A round signal connector has to stand on a flat on the side of a motor's rear cover. The flat is the datum: 27.4 mm wide, with a 14 mm cable opening in the middle and four M2.5 threads, 5.3 mm deep, on a 19.8 mm square, to be used with screws 8 mm long. A flat gasket, 0.8 mm thick when clamped, lies between. The connector has an M16 × 1.5 stud, 7 mm long, under a 21 mm collar, and comes with its own seal. The joint must keep out oil mist at about 100 °C and take the push of plugging by hand. One goes on each of 300 motors a year.

The part turns a threaded stud into a four-screw flange. I mill it from 6061 flat bar, tap it and paint it like the cover.

The flange is 26 mm square, which fits the flat, and 3.5 mm thick. With the gasket, the 8 mm screws then reach 3.7 mm into the cover.

That thickness alone would give the M16 × 1.5 stud little more than two threads. A round neck therefore rises to 8 mm and takes all 7 mm of the stud. It is 21 mm across, matching the connector's collar, with 2.5 mm of wall outside the thread.

The M2.5 heads, 4.5 mm across, sit in the corners with 1.25 mm to the neck. The corners are rounded to 3 mm.

The model, in CadQuery:

```python
"""Socket base. Flange and neck under the signal connector, tapped M16 x 1.5.
The origin is on the flange's underside, which lies on the gasket, 0.8 above the cover's flat; Z points outward."""

import cadquery as cq

CLEAR = {2.5: 2.9, 3: 3.4, 4: 4.5, 5: 5.5, 6: 6.6, 8: 9}
FEEDBACK_D = 21
BASE, BASE_T, BASE_H, BASE_HOLES, BASE_R = 26, 3.5, 8, 19.8, 3
FEEDBACK_THREAD = 16

BASE_SPOTS = [(x * BASE_HOLES / 2, y * BASE_HOLES / 2) for x, y in ((1, 1), (-1, 1), (-1, -1), (1, -1))]

flange = (
    cq.Workplane("XY")
    .rect(BASE, BASE)
    .extrude(BASE_T)
    .edges("|Z")
    .fillet(BASE_R)
)
neck = cq.Workplane("XY").circle(FEEDBACK_D / 2).extrude(BASE_H)
screw_holes = cq.Workplane("XY").pushPoints(BASE_SPOTS).circle(CLEAR[2.5] / 2).extrude(BASE_T)
thread_bore = cq.Workplane("XY").circle(FEEDBACK_THREAD / 2).extrude(BASE_H)

base = flange.union(neck).cut(screw_holes).cut(thread_bore)

result = base
```
